- Hangs one edge of a robot's electronics tray from the inner face of a side plate.
- Datum: the plate's inner face, its lower edge, and the tray's front bolt.
- Tray: 2.5 mm sheet, drawn up level with the plate's lower edge by two M4 bolts from below. They are 9 mm from the plate and 72 mm apart.
- Plate: 5 mm thick, M4 holes 9 mm above the lower edge, 18 and 54 mm behind the front tray bolt.
- With the tray in place, no tool reaches the bolts from above.
- Load: half of a 0.5 kg tray, and 60 N lengthwise if the tray strikes an obstacle.
- Room: 17 mm inward to the circuit board; lengthwise from 19 mm ahead of the front tray bolt to 96 mm behind it.
- Two a year.

Two faces at a right angle, both with bolts 9 mm from the corner, describe a length of angle. I saw it from 20 × 15 × 2 mm 6063-T6, mill the longer leg down to 16 mm and drill it in a jig. The 16 mm leg lies on the tray and stays 1 mm short of the circuit board.

It is 86 mm long: the 72 mm between the tray bolts, plus 7 mm at each end. The plate bolts fall between them, 25 and 61 mm from the end, so the bracket is the same from both ends and one piece fits either side.

Since nobody can hold a nut above the tray, the lower leg has 5.4 mm holes for M4 press nuts, which stay in the bracket when the tray comes off. These holes are 7 mm from the leg's edge and from its ends, which is what M4 press nuts ask for. A 15 mm leg, 84 mm long, would leave them 1 mm less, and would bulge there and grip them less. The upright leg has plain 4.5 mm holes. An obstacle puts only 34 N of shear on each plate bolt: 30 N lengthwise, and 15 N up or down because the tray pulls 9 mm below them.

The model, in FreeCAD:

```python
"""Tray bracket, stood on its end.

x runs inward from the plate's inner face, y up from its lower edge, and z lengthwise from the end, 7 mm short of the first tray bolt.
"""

import FreeCAD as App
import Part
from FreeCAD import Vector

M4_HOLE = 4.5
ANGLE, ANGLE_WALL, ANGLE_HOLE = 15, 2, 9  # holes are measured from the heel
TRAY_LEG = 16  # the leg on the tray: its press nuts need 7 mm to every edge
TRAY_BRACKET, CLINCH_HOLE = (86, (7, 79), (25, 61)), 5.4  # with two M4 press nuts for the tray


def angle_bracket(length, holes_in_x_leg, holes_in_y_leg, d_in_x_leg=M4_HOLE, x_leg=ANGLE):
    """Angle with its heel on the z axis."""
    bracket = Part.makeBox(x_leg, ANGLE_WALL, length)
    bracket = bracket.fuse(Part.makeBox(ANGLE_WALL, ANGLE, length)).removeSplitter()
    for z in holes_in_x_leg:
        bracket = bracket.cut(Part.makeCylinder(d_in_x_leg / 2, ANGLE_WALL + 2, Vector(ANGLE_HOLE, -1, z), Vector(0, 1, 0)))
    for z in holes_in_y_leg:
        bracket = bracket.cut(Part.makeCylinder(M4_HOLE / 2, ANGLE_WALL + 2, Vector(-1, ANGLE_HOLE, z), Vector(1, 0, 0)))
    return bracket


result = angle_bracket(*TRAY_BRACKET, CLINCH_HOLE, TRAY_LEG)
Part.show(result)
```
